A technician has to reach the plugs in a robot's foot, so its housing has an opening at the rear. Design what closes it.

Datum: the joint's axis at mid-width of the housing. The housing's outside is round, radius 36.5 about a line 3.5 above the axis, and runs straight down at 36.5 behind it. The opening begins at the very top of the round, goes over the back and ends 35 below the axis. Sideways it reaches from 36 left to 24 right. The walls beside it are 2.5 thick. At the top, a ledge inside the housing reaches 3 back under the opening, flush with the wall's inner face.

Four bosses with M2.5 inserts end 32.5 behind the axis: at heights 10 and -30.5, 31 left and 19 right. Our M2.5 screws have heads of Ø4.7 x 1.4. Let nothing stand out for fingers to pick at. It bears no load except a hand's push. Painted white, 100 a year.

The cover continues the housing's surface, so it is a curved shell of the same 2.5 mm wall with 0.3 play along its edges. The curve from the crown to the straight back, with local pads inside, makes powder-printed PA12 the plain choice at this volume.

The screws decide the details. A head 1.4 high shouldn't stand out, so each sits in a Ø5.6 recess that goes 2 deep from the rearmost line; the upper two, on the curve, end about flush. In a 2.5 wall only 0.5 would be left under the head. So a pad of 9.4 x 8 at each screw reaches inward to the boss at 32.5 and makes the floor 2 thick. The pads also set the cover's depth, since they rest on the bosses. The edge at the crown, 30 above the upper screws, lies on the housing's ledge, which takes a hand's push there. Four screws hold it, and it comes straight off to the rear.

The part in build123d (millimetres):

```python
"""Foot cover."""

from collections import namedtuple
from build123d import *

WALL = 2.5
FIT = 0.3  # play on each side of printed and laser-cut pieces
CLEAR = {2: 2.4, 2.5: 2.9, 3: 3.4}  # clearance holes
SINK = {2: 4.5, 2.5: 5.6, 3: 6.72}  # ISO 10642 heads
J2_Z = 83
DISC_TOP = 35.5
BLOCK_R = 36.5
BLOCK_HALF = 39
CHEEK = 3
LID_Z = BLOCK_HALF - CHEEK
FOOT_RISE, FOOT_DROP = 3.5, J2_Z - DISC_TOP
Hatch = namedtuple("Hatch", "low high right screws")  # a rear cover reaches from y = low to high, and from the left cheek to z = right
FOOT_HATCH = Hatch(-35, 50, 24, (-30.5, 10))
HATCH_BOSS_W = 8
HATCH_BOSS_XS = (27.5, 32.5)
HATCH_SEAT_X = 34.5
HATCH_SCREW_IN = 5
UP = (Align.CENTER, Align.CENTER, Align.MIN)


def level(z):
    return Plane.XY.offset(z)


REARWARD = Rot(0, 90, 0)


def foot_outline(inset=0.0):
    with BuildSketch() as outline:
        with Locations((0, FOOT_RISE)):
            Circle(BLOCK_R - inset)
            Rectangle(2 * (BLOCK_R - inset), FOOT_RISE + FOOT_DROP, align=(Align.CENTER, Align.MAX))
    return outline.sketch


def hatch_screws(hatch):
    """Where a rear cover lies on its bosses; z points to the rear."""
    return [Pos(HATCH_BOSS_XS[1], y, z) * REARWARD for y in hatch.screws for z in (HATCH_SCREW_IN - LID_Z, hatch.right - HATCH_SCREW_IN)]


def hatch_wall(outline, hatch, gap, over=0.0):
    """The stretch of a block's wall that a rear cover takes, with a pad at each screw."""
    with BuildPart() as wall:
        with BuildSketch(level(gap - LID_Z)):
            add(outline(-over))
            add(outline(WALL), mode=Mode.SUBTRACT)
            with Locations((gap, hatch.low + gap)):
                Rectangle(2 * BLOCK_R, hatch.high - hatch.low - 2 * gap, align=(Align.MIN, Align.MIN), mode=Mode.INTERSECT)
        extrude(amount=LID_Z + hatch.right - 2 * gap)
        with Locations(*hatch_screws(hatch)):
            Box(2 * (HATCH_SCREW_IN - gap), HATCH_BOSS_W + 2 * (FIT - gap), HATCH_SEAT_X - HATCH_BOSS_XS[1], align=UP)
    return wall.part


outline = foot_outline
hatch = FOOT_HATCH

with BuildPart() as cover:
    add(hatch_wall(outline, hatch, FIT))
    with Locations(*[place * Pos(0, 0, BLOCK_R - HATCH_BOSS_XS[1]) for place in hatch_screws(hatch)]):
        CounterBoreHole(CLEAR[2.5] / 2, SINK[2.5] / 2, BLOCK_R - HATCH_SEAT_X, BLOCK_R - HATCH_BOSS_XS[1])

result = cover.part
```
